A 12 kg robot arm needs a foot that carries it and houses its controller; 800 are built a year. Heights count from the stand, which offers four M12 threads at 45° and two 8 mm pins at 90° to the socket panel's direction, all on a 260 mm circle, and a 330 mm square of room. The arm's lowest torque sensor, Ø156 mm, faces down at 104 mm, with twelve M6 threads on a 144 mm circle and a 4 mm dowel. The turning housing above ends at 126 mm, and its Ø168 mm lip seal needs a face to rub on across a 0.5 mm seam. From below comes the controller on a Ø222 × 4 mm plate; its farthest corner is 96 mm from the axis. A 102 × 32 × 3 mm socket panel stands upright, its back 131 mm out and its centre 28 mm up. An emergency stop tilts the foot with up to 1,300 Nm, amid dust and coolant splash.

The controller needs a wide room, but the sensor above is only Ø156 mm, so the base becomes a bell: Ø292 mm at the foot, Ø188 mm at the neck, with 5.5 mm walls. Inside it is far wider than the Ø196 mm opening below, which only a sand core can form. I cast it in A356 and machine the interfaces.

The opening passes the controller with 2 mm to spare. Round it lie an O-ring groove and six blind M4 threads outside the seal.

The tilt loads a bolt most when it points straight at one: 1300 / (2 × 0.13) = 5 kN. The bolts stand in four pockets, open upward for a straight key, with 8.5 mm of metal under each head. A 10 mm flange takes the sensor's screws from inside. The sensor sits 21.5 mm deep in the neck, whose top face at 125.5 mm serves the lip seal. Behind the panel the wall is 11 mm, enough for blind M3 threads and a recessed gasket.

The model, in CadQuery:

```python
"""Base."""

import math
import cadquery as cq

SEAM_GAP = 0.5  # between two links
LEAD_IN = 0.5
SPIGOT_PLAY = 0.12
PRESS = 0.02
SQUEEZED = 0.7
HEAD = {6: 10}
CLEAR = {6: 6.6, 12: 13.5}
PITCH = {3: 0.5, 4: 0.7}
DOWEL_D = 4
RACE_H, LENGTH, RIM, SINK = 28, 42, 14, 6
SENSOR_D, LINK_PCD, LINK_SCREW, LINK_SCREWS, LINK_FLANGE, LINK_BORE = 156, 144, 6, 12, 10, 128
BASE_TOP = 126
STOCK = 2  # on cast faces that are machined
TICK_W, TICK_L, TICK_DEPTH = 2, 6, 0.7  # zero marks, on both sides of each seam
OUTPUT1 = BASE_TOP - (LENGTH + RIM - RACE_H - SINK)
BASE_R, NECK_R, BASE_WALL, FOOT = 146, 94, 5.5, 12
BELL_LOW, BELL_HIGH, BELL_R = 64, 104, 40  # corners of the flare, and their radius
POCKET_W, POCKET_AT, POCKET_FLOOR = 37, 134, 10
BOLT_PCD, SPOT_D, SPOT_DEPTH, BASE_PIN, PIN_DEPTH = 260, 24, 1.5, 8, 7  # for four M12 x 35 and two pins
PLATE_D, PLATE_T, PLATE_PCD, PLATE_SCREWS, OPENING = 222, 4, 211, 6, 196
FLOOR_SEAL, FLOOR_GROOVE = 201.5, (2, 1.2)
PANEL_X = 131
PANEL_Z = 28
PANEL_W = 102
PANEL_H = 32
PLATE_BOSS, PLATE_THREAD, PANEL_WALL, PANEL_THREAD = (13, 5), 7, 11, 6  # the threads lie outside the seals, and are blind
PANEL_SCREWS = [(u, v) for u in (-46.5, 46.5) for v in (-11, 11)]


def circle_of(pcd, count):
    """Points of a bolt circle; the first lies half a pitch from +X."""
    angles = [math.radians((k + 0.5) * 360 / count) for k in range(count)]
    return [(pcd / 2 * math.cos(a), pcd / 2 * math.sin(a)) for a in angles]


def turned(points):
    """Revolves a half section (r, z) about Z."""
    return cq.Workplane("XZ").polyline(points).close().revolve(360, (0, 0, 0), (0, 1, 0))


def drilled(points, d, z0, z1, on=cq.Plane.named("XY")):
    return cq.Workplane(on).workplane(offset=z0).pushPoints(points).circle(d / 2).extrude(z1 - z0)


def tapped(points, m, z0, z1, on=cq.Plane.named("XY")):
    """Blind threads from z0 to z1, with their core holes three pitches deeper."""
    core_end = z1 + math.copysign(3 * PITCH[m], z1 - z0)
    return drilled(points, m, z0, z1, on).union(drilled(points, m - PITCH[m], z0, core_end, on))


BASE_FACE = BASE_TOP - SEAM_GAP
PANEL = cq.Plane.named("YZ", (PANEL_X, 0, PANEL_Z))
BOLTS, PINS, PLATE_HOLES = circle_of(BOLT_PCD, 4), circle_of(BOLT_PCD, 2), circle_of(PLATE_PCD, PLATE_SCREWS)
FLOOR_TOP = PLATE_T + 0.5
WINDOW_W, WINDOW_H, WINDOW_R, GASKET_W = 82, 20, 4.5, 3  # behind the panel
GASKET_SEAT = WINDOW_W + 2 * GASKET_W, WINDOW_H + 2 * GASKET_W, WINDOW_R + GASKET_W


def bell(wall, bottom, top):
    """The base's flare, a wall's thickness inside its skin."""
    drop = 0.48 * wall
    low = (BASE_R - wall - 1.3, BELL_LOW - drop)
    high = (NECK_R - wall + 0.5, BELL_HIGH - drop)
    half = (
        cq.Sketch()
        .polygon([(0, bottom), (BASE_R - wall, bottom), low, high, (NECK_R - wall, top), (0, top), (0, bottom)])
        .vertices(cq.selectors.NearestToPointSelector((*low, 0)))
        .fillet(BELL_R - wall)
        .reset()
        .vertices(cq.selectors.NearestToPointSelector((*high, 0)))
        .fillet(BELL_R + wall)
        .reset()
    )
    return cq.Workplane("XZ").placeSketch(half).revolve(360, (0, 0, 0), (0, 1, 0))


def bolt_pockets(wall, floor):
    width = POCKET_W + 2 * wall
    return (
        cq.Workplane("XY", origin=(0, 0, floor))
        .polarArray(POCKET_AT + 15, 45, 360, 4)
        .slot2D(30 + width, width)
        .extrude(BELL_HIGH - floor, taper=-1.2)
    )


def panel_recess(width, height, radius, depth):
    outline = cq.Sketch().rect(width, height).vertices().fillet(radius).reset()
    return cq.Workplane(PANEL).placeSketch(outline).extrude(depth)


plate_bosses = (
    cq.Workplane("XY", origin=(0, 0, FOOT - 1))
    .pushPoints(PLATE_HOLES)
    .circle(PLATE_BOSS[0] / 2)
    .extrude(PLATE_BOSS[1] + 1, taper=3)
)
panel_block = cq.Workplane(PANEL).workplane(offset=-PANEL_WALL).rect(PANEL_W + 10, PANEL_H + 10).extrude(40)

core = (
    bell(BASE_WALL, FOOT, BASE_TOP)
    .cut(drilled([(0, 0)], 400, OUTPUT1 - LINK_FLANGE - STOCK, BASE_TOP + 1))
    .cut(bolt_pockets(BASE_WALL, 0))
    .cut(plate_bosses)
    .cut(panel_block)
    .union(drilled([(0, 0)], OPENING, -STOCK, FOOT + 1))
)

base = bell(0, 0, BASE_FACE).cut(bolt_pockets(0, POCKET_FLOOR)).cut(core)

# flange for the torque sensor
spigot_r = (SENSOR_D + SPIGOT_PLAY) / 2
heads = OUTPUT1 - LINK_FLANGE
flange_bore = turned([
    (0, BASE_FACE + 1),
    (spigot_r + LEAD_IN, BASE_FACE + 1),
    (spigot_r + LEAD_IN, BASE_FACE),
    (spigot_r, BASE_FACE - LEAD_IN),
    (spigot_r, OUTPUT1),
    (LINK_BORE / 2, OUTPUT1),
    (LINK_BORE / 2, heads - STOCK - 1),
    (0, heads - STOCK - 1),
])
base = (
    base.cut(flange_bore)
    .cut(drilled(circle_of(LINK_PCD, LINK_SCREWS), CLEAR[LINK_SCREW], heads, BASE_FACE))
    .cut(drilled([(0, 0)], LINK_PCD + HEAD[LINK_SCREW] + 1.5, heads - STOCK - 3, heads))
    .cut(drilled([(0, -LINK_PCD / 2)], DOWEL_D + PRESS, heads, BASE_FACE))
)

# zero mark
tick = (
    cq.Workplane("XY", origin=(0, NECK_R + TICK_W, BASE_FACE))
    .slot2D(2 * (TICK_DEPTH + TICK_W / 2) + TICK_W, TICK_W, 90)
    .extrude(-TICK_L)
)
base = base.cut(tick)

# floor plate, its seal and screws
plate_r = (PLATE_D + 0.4) / 2
plate_seat = turned([
    (0, -1),
    (plate_r + LEAD_IN, -1),
    (plate_r + LEAD_IN, 0),
    (plate_r, LEAD_IN),
    (plate_r, FLOOR_TOP),
    (0, FLOOR_TOP),
])
groove = (
    cq.Workplane("XY")
    .circle((FLOOR_SEAL + FLOOR_GROOVE[0]) / 2)
    .circle((FLOOR_SEAL - FLOOR_GROOVE[0]) / 2)
    .extrude(FLOOR_TOP + FLOOR_GROOVE[1])
)
base = base.cut(plate_seat).cut(groove).cut(tapped(PLATE_HOLES, 4, FLOOR_TOP, FLOOR_TOP + PLATE_THREAD))

# bolts and pins
base = (
    base.cut(drilled(BOLTS, CLEAR[12], 0, POCKET_FLOOR))
    .cut(drilled(BOLTS, SPOT_D, POCKET_FLOOR - SPOT_DEPTH, POCKET_FLOOR + 1))
    .cut(drilled(PINS, BASE_PIN, 0, PIN_DEPTH))
)

# panel
base = (
    base.cut(panel_recess(PANEL_W + 1, PANEL_H + 1, 4.5, 20))
    .cut(panel_recess(*GASKET_SEAT, -SQUEEZED))
    .cut(panel_recess(WINDOW_W, WINDOW_H, WINDOW_R, -PANEL_WALL - 1))
    .cut(tapped(PANEL_SCREWS, 3, 0, -PANEL_THREAD, PANEL))
)

result = base
```
